The operator steers a hanging load by this part, with both hands and often with gloves.

Origin: the tool's upright axis, at the height of the arms that carry the handle. x points away from the operator.

- Two carrying arms, round tubes of 25, end at x = -300, y = ±235, z = 0. They carry the part.
- A cross bar of 25 tube joins its sides at x = -455, z = -80.
- Below the bar, in the same upright plane, two button panels hang at y = ±155, each 54 wide, from z = -132 to -422. A tongue below each, 20 wide, ties it to the part. The part must frame and protect them.
- Pushes of up to 200 N, anywhere, in any direction.

Sixty a year; indoors, with coolant mist.

Gloved hands want a smooth round grip everywhere, so the whole frame is one bent tube with no sharp corners. It matches the carrying arms: 25 across, S235, with a 2 mm wall.

From the two arms it runs back to x = -455, turns down past the panels and closes below them at z = -462. That leaves 27 mm between panels and tube, and if the handle hits something sideways or from above, the tube strikes first.

The worst push is 200 N at a bottom corner, square to the line from there to the butt weld, which is √(462² + 155²) = 487 mm long. If one side took it all, it would bend with 200 × 0.487 = 97 N m at the weld. The tube's section modulus is 770 mm³, so the stress is 127 MPa, a little over half the yield.

All four bends have a radius of 50, twice the diameter, so one tool makes them. They are bent over a mandrel to keep the thin wall round. The ends are cut square for the butt welds.

The model, in CadQuery:

```python
"""Handle loop. z = 0 lies 1032 below the brief's origin, so the carrying arms are at z = 1032."""

import cadquery as cq

HANDLE_D, HANDLE_WALL, HANDLE_R, HANDLE_OUT, HANDLE_HALF = 25, 2, 50, 455, 235
HANDLE_TOP = 1032
HANDLE_FOOT = 570
HANDLE_SEAM = -300
side = [(HANDLE_SEAM, HANDLE_TOP), (-HANDLE_OUT, HANDLE_TOP), (-HANDLE_OUT, HANDLE_FOOT)]
HANDLE_PATH = [(x, HANDLE_HALF, z) for x, z in side] + [(x, -HANDLE_HALF, z) for x, z in reversed(side)]
corners = HANDLE_PATH
d = HANDLE_D
wall = HANDLE_WALL
radius = HANDLE_R

path = cq.Wire.makePolygon([cq.Vector(*p) for p in corners]).fillet(radius)
tube = (
    cq.Workplane("ZY", origin=corners[0])
    .circle(d / 2)
    .circle(d / 2 - wall)
    .sweep(cq.Workplane(obj=path))
)

result = tube
```
